- Function: tells slot sensors where a carriage is. It moves with the carriage at up to 750 mm/s.
- Datum: the carriage's middle, its side face, and the rail's underside.
- Carriage: two M3 threads in the side face, at the middle, 33.5 and 41 mm up. The carriage's underside is 30 mm up.
- Sensors, fixed to the rail: forks at 195 and 248 mm from the rail's middle, on both sides of it. Their 5 mm gaps are centred 21 mm up, and lie 4 to 11.5 mm inward of the carriage's side face.
- Switching: when the carriage is 150 and 203 mm from the middle. Both sensors must stay covered until the carriage stops at 210 mm.
- Screw heads on the sensors come within 11.9 mm of the side face.
- Dry indoor air; 400 a year.

The switching points set the length. Each sensor stands 45 mm beyond the carriage position it reports, so the vane reaches 45 mm each way, 90 mm in all. At the 210 mm stop it spans 165 to 255 mm and still covers both forks.

One bend in 1.5 mm DC01 sheet is enough: a leg hangs from the carriage's side, and the vane turns inward below it. The steel is laser cut and zinc plated, and stays thin in the gap, with 1.75 mm free above and below.

The vane reaches 9.5 mm inward. It covers 5.5 mm of the fork's depth, stops 2 mm short of the slot's bottom, and passes the sensors' screw heads by more than 2 mm. Its inner corners have a 3 mm radius.

The leg keeps its full width up to 31 mm and narrows to 20 mm at the top, where two 3.4 mm holes take the screws. The holes are 7.5 mm apart and leave each screw 0.2 mm of play to either side, so the flag can tilt by 0.4 in 7.5. That is 2.4 mm at the vane's ends, 0.65 mm more than is free in the gap: the screws alone don't keep the vane off the forks. Before they are tightened, the flag must be levelled until an 8 mm pin passes between vane and carriage at both ends (8.25 mm as drawn).

The part in CadQuery (millimetres):

```python
"""Flag. y = 0 bears on the carriage's side; the vane turns in under it."""

import cadquery as cq

CLEARANCE = {3: 3.4, 4: 4.5, 5: 5.5}
FLAG_HOLE_Z = (33.5, 41)                                # M3
VANE_Z, VANE_W, VANE_R = 21, 11, 3      # the vane clears fork and screw heads by 1.75 or more
FLAG_L, FLAG_T, FLAG_TOP, FLAG_KNEE, FLAG_TOP_L = 90, 1.5, 45, 31, 20   # both sensors stay covered up to the 210 mm stop


def both_halves(half):
    return half + [(-y, z) for y, z in reversed(half)]


low = VANE_Z - FLAG_T / 2
section = (
    cq.Workplane("YZ")
    .polyline([(FLAG_T - VANE_W, low), (FLAG_T, low), (FLAG_T, FLAG_TOP), (0, FLAG_TOP), (0, low + FLAG_T), (FLAG_T - VANE_W, low + FLAG_T)])
    .close()
    .extrude(FLAG_L / 2, both=True)
    .edges("|X").edges(cq.selectors.NearestToPointSelector((0, FLAG_T, low)))
    .fillet(2 * FLAG_T)
    .edges("|X").edges(cq.selectors.NearestToPointSelector((0, 0, low + FLAG_T)))
    .fillet(FLAG_T)
)
outline = (
    cq.Workplane("XZ")
    .polyline(both_halves([(FLAG_L / 2, low), (FLAG_L / 2, FLAG_KNEE), (FLAG_TOP_L / 2, FLAG_TOP)]))
    .close()
    .pushPoints([(0, z) for z in FLAG_HOLE_Z])
    .circle(CLEARANCE[3] / 2)
    .extrude(VANE_W, both=True)
)
flag = section.intersect(outline).faces("<Y").edges("|Z").fillet(VANE_R)

result = flag
```
